This piece carries a small camera's neck and turns it 355° in the top of the body, which is 60,000 pieces a year. With the turning axis and the body's top face as datum (y back, depths downward, mm), it lies flush in a recess Ø49 on a thrust washer Ø37 at depth 1.8, whose stop wing, 162.5° wide, reaches from there to radius 23.9 and is centred in front at mid-travel. The wing ends its way against the body's own stop, which is 20° wide at the back of the recess and stands outside radius 21.6, from depth 3.4 up to 2.1. The piece runs in a greased sleeve, Ø29.05 at its lower end, from depth 3.4 to 13.8. The neck's foot goes 9 deep, its outline wrapped round a Ø12.4 circle on the axis and a Ø11.2 circle at y 7, with screw holes at (±3, −0.8) and a harness that leaves it near y 6 with plugs 6 × 2.8; a gear wheel with a Ø28.9 seat, 2.4 holes at (±11.5, 0) and a hollow spigot on the axis, Ø14 inside, which passes the harness and the neck's screws, closes the rest of the underside at depth 14.8. Expect 100 N downward, 3 N m of bending from the neck and 1 N m against the stop.

PC-ABS is tougher than ABS under the neck's bending, and one injection moulding can hold disc, hub and socket together. The disc is 48.4 mm across and 1.8 mm thick. The hub is 28.8 mm across at its lower end, which leaves 0.23 mm of play in the sleeve.

The neck's socket stays inside the hub, so the running surface is a plain round. The socket clears the foot by 0.15 mm a side at the top and closes to about 0.06 mm at its floor, so the foot drops in easily and ends snug. The floor is 3 mm thick under the two screw heads, and 1.4 mm ribs brace the socket against the hub. An 8.6 mm hole passes the harness and its plugs.

A lug under the disc, 20° wide and 1.3 mm deep, runs just outside the washer's ring and meets its wing. At 1 N m it takes 50 N. The gate sits on a 0.5 mm flat of the rim, so its stub can't rub on the recess.

CAD program (FreeCAD, mm):

```python
"""Turntable. z points up, and the body's top face lies at z = 96."""

import math
import FreeCAD as App
import Part
from FreeCAD import Vector

WALL = 1.8
DRAFT = 0.6
SLOPE = math.tan(math.radians(DRAFT))
FIT = 0.1
RIB = 1.4
LEAD_IN = 0.3
GATE_FLAT = 0.5  # on an edge that lies in a recess, it keeps the gate's stub off the wall
SMALL = dict(pilot=1.7, boss=4.6)
LARGE = dict(clear=2.9)
TORSO_TOP = 96
TABLE_D = 48.4
DISH_D = 18
DISH = 0.4
TABLE_UNDER = TORSO_TOP - WALL
THRUST_D = 37
HUB_D = 28.8
STOP_R, STOP_LUG, STOP_H = 21.4, 20, 1.3  # the lugs are so many degrees wide
WHEEL_TOP = 82
WHEEL_SEAT = 0.8
WHEEL_SCREWS = [(11.5, 0), (-11.5, 0)]
NECK_D = 11
NECK_Y = 7
NECK_KEY_D = 12.4
NECK_Z = 87
NECK_SEAT = 3
NECK_SCREWS = [(3, -0.8), (-3, -0.8)]
TABLE_HOLE_Y, TABLE_HOLE_D = 6, 8.6  # the harness' way from the neck to the wheel's spigot


def polar(r, degrees):
    return Vector(r * math.cos(math.radians(degrees)), r * math.sin(math.radians(degrees)), 0)


def rod(start, end, d, d_end=None):
    way = end - start
    if d_end:
        return Part.makeCone(d / 2, d_end / 2, way.Length, start, way)
    return Part.makeCylinder(d / 2, way.Length, start, way)


def taper(root, tip, d):
    """A drafted round, d across at its tip."""
    return rod(root, tip, d + 2 * SLOPE * (tip - root).Length, d)


def bore(mouth, end, d, lead_in=LEAD_IN):
    hole = rod(mouth, end, d)
    if lead_in:
        way = (end - mouth).normalize()
        hole = hole.fuse(rod(mouth, mouth + way * lead_in, d + 2 * lead_in, d))
    return hole


def pilot(mouth, end, screw):
    """The drafted hole that a tapping screw forms its thread in."""
    d, depth = screw["pilot"] + 0.05, (end - mouth).Length
    way = (end - mouth).normalize()
    hole = rod(mouth, end, d, d - 2 * SLOPE * depth)
    return hole.fuse(rod(mouth, mouth + way * (LEAD_IN + 0.1), d + 2 * LEAD_IN, d - 0.2))


def hull(circles, z):
    """The outline that a band takes round circles (x, y, r), which are given counter-clockwise."""
    normals = []
    for (x0, y0, r0), (x1, y1, r1) in zip(circles, circles[1:] + circles[:1]):
        normals.append(math.degrees(math.atan2(y1 - y0, x1 - x0) - math.acos((r0 - r1) / math.hypot(x1 - x0, y1 - y0))))
    arcs = []
    for k, (x, y, r) in enumerate(circles):
        turn = (normals[k] - normals[k - 1]) % 360
        arcs.append([Vector(x, y, z) + polar(r, normals[k - 1] + f * turn) for f in (0, 0.5, 1)])
    edges = []
    for k, arc in enumerate(arcs):
        edges.append(Part.LineSegment(arcs[k - 1][2], arc[0]).toShape())
        edges.append(Part.Arc(*arc).toShape())
    return Part.Wire(edges)


def drafted(circles, root, tip):
    """The hull of the circles, drafted from the height root to the height tip."""
    inset = SLOPE * abs(tip - root)
    return Part.makeLoft([hull(circles, root), hull([(x, y, r - inset) for x, y, r in circles], tip)], True, True)


def block(x, y, w, d, r, height):
    """A drafted box with round corners that hangs from the table."""
    a, b = w / 2 - r, d / 2 - r
    corners = [(x + a, y + b, r), (x - a, y + b, r), (x - a, y - b, r), (x + a, y - b, r)]
    return drafted(corners, TABLE_UNDER, TABLE_UNDER - height)


def fan(r0, r1, middle, width, z):
    """The part of a ring that spans width degrees."""
    inner, outer = ([Vector(0, 0, z) + polar(r, middle + f * width / 2) for f in (-1, 0, 1)] for r in (r0, r1))
    return Part.Face(Part.Wire([
        Part.LineSegment(inner[0], outer[0]).toShape(),
        Part.Arc(*outer).toShape(),
        Part.LineSegment(outer[2], inner[2]).toShape(),
        Part.Arc(*inner[::-1]).toShape(),
    ]))


def neck_key(more=0):
    """The neck's foot, which keys it to the turntable."""
    return [(0, 0, NECK_KEY_D / 2 + more), (0, NECK_Y, NECK_D / 2 + FIT + more)]


def neck_socket():
    socket = drafted(neck_key(FIT + 0.05), TORSO_TOP, NECK_Z)
    return socket.fuse(taper(Vector(0, 0, TORSO_TOP), Vector(0, 0, TORSO_TOP - DISH), DISH_D))


end, under = WHEEL_TOP - WHEEL_SEAT, NECK_Z - NECK_SEAT

# the gate's flat, under the back of the head
flat_y = TABLE_D / 2 - GATE_FLAT
flat_x = math.sqrt((TABLE_D / 2) ** 2 - flat_y ** 2)
left, right = Vector(-flat_x, flat_y, TABLE_UNDER), Vector(flat_x, flat_y, TABLE_UNDER)
outline = Part.Wire([
    Part.Arc(left, Vector(0, -TABLE_D / 2, TABLE_UNDER), right).toShape(),
    Part.LineSegment(right, left).toShape(),
])
table = Part.Face(outline).extrude(Vector(0, 0, WALL))
table = table.makeFillet(0.4, [e for e in table.Edges if abs(e.CenterOfMass.z - TORSO_TOP) < 0.001])

hub = taper(Vector(0, 0, TABLE_UNDER), Vector(0, 0, end), HUB_D)
hub = hub.makeChamfer(LEAD_IN, [e for e in hub.Edges if abs(e.CenterOfMass.z - end) < 0.001])
hub = hub.cut(taper(Vector(0, 0, end), Vector(0, 0, TABLE_UNDER), HUB_D - 2 * WALL - 0.2))

solids = [hub, drafted(neck_key(WALL + FIT), TABLE_UNDER, under)]
for y, w, d in ((NECK_Y, HUB_D - 5.5, RIB), (0, HUB_D - 2, RIB), (0, RIB, HUB_D - 2)):  # ribs brace the socket in the hub
    solids.append(block(0, y, w, d, 0.2, TABLE_UNDER - under))

holes = [neck_socket()]
for x, y in NECK_SCREWS:
    holes.append(bore(Vector(x, y, under), Vector(x, y, NECK_Z), LARGE["clear"], 0))
holes.append(bore(Vector(0, TABLE_HOLE_Y, NECK_Z), Vector(0, TABLE_HOLE_Y, under), TABLE_HOLE_D))

for x, y in WHEEL_SCREWS:
    solids.append(block(math.copysign(HUB_D / 2 - 2.2, x), y, 2.6, SMALL["boss"] + 0.5, 0.3, TABLE_UNDER - end))  # ties the boss to the hub
    root, tip = Vector(x, y, TABLE_UNDER), Vector(x, y, end)
    solids.append(taper(root, tip, SMALL["boss"]))
    holes.append(pilot(tip, root, SMALL))
solids.append(fan(THRUST_D / 2 + 0.4, STOP_R - 0.2, 90, STOP_LUG, TABLE_UNDER).extrude(Vector(0, 0, -STOP_H)))  # stop lug

table = table.multiFuse(solids).removeSplitter()
for hole in holes:
    table = table.cut(hole)

result = table.removeSplitter()
Part.show(result)
```
